A motor cable, 7 mm thick, lies in an open slot in the plate on top of a wheel fork, and something must stop it from sagging onto the turning tyre. Seen from the steering axis on the plate's underside, the slot is 9 mm wide, runs forward along y = 0 from a 40 mm hole round that axis, through which the cable comes down, to the plate's edge at x = 45, and is 12 mm deep, the plate's full thickness. Two M8 screws that hold the plate pass upward at x = 36, y = ±28; the fork's legs stand at y = ±42, and the tyre's top is 12 mm below. The piece carries only the cable's weight, indoors, among dust and paint mist. Yearly need: 400.

Two screws already sit on either side of the slot, so the strap goes under their heads and needs no fastener of its own. It comes off with them when the cable is changed, but only once the wheel is out: their 8 mm heads end just 2 mm above the height of the tyre's top, and no key gets in below them.

It is a flat piece of 2 mm S235, laser-cut and zinc plated. The cable's weight is next to nothing. The two screws also clamp the plate through the strap, which bears their heads as well as the plate would, since that is S235 too; 2 mm is stiff enough to lie flat under two M8 heads and leaves 10 mm over the tyre. Behind the screws it reaches back 58 mm unheld, where its own weight and 100 g of cable on the rear edge bend it by less than 0.01 mm.

At 67 mm wide it reaches from x = -22 to the plate's front edge, so it closes the slot's mouth, where the cable would drop out first, and covers the 40 mm hole with 2 mm to spare. A strap just 18 mm wide, enough for the two screws, would leave open the 7 mm of slot next to the hole, and the hole itself, where slack can slip down from above onto the highest part of the tyre. At 74 mm long it ends 5 mm short of each leg. The two 9 mm holes have 4.5 mm of metal round them toward the front edge and the ends. The corners are rounded to 3 mm for the fitter's hands. The cable leaves over the middle of the front edge, 37 mm from either corner, so that edge is deburred and broken by 0.5 mm before plating.

The model, in CadQuery:

```python
"""Cable strap. Closes the slot and the hole in the fork's top plate, under the cable."""

import cadquery as cq

CLEAR = {3: 3.4, 4: 4.5, 5: 5.5, 6: 6.6, 8: 9, 10: 11, 12: 13.5}
FORK = dict(w=90, screws=(72, 56), strap=(67, 74, 2))

w, length, t = FORK["strap"]
x, y = (size / 2 for size in FORK["screws"])

strap = (
    cq.Workplane("XY")
    # from the plate's front edge back past the hole
    .center(FORK["w"] / 2 - w / 2, 0)
    .rect(w, length)
    .extrude(-t)
    .edges("|Z")
    .fillet(3)
    .cut(cq.Workplane("XY").pushPoints([(x, -y), (x, y)]).circle(CLEAR[8] / 2).extrude(-t))
)

result = strap
```
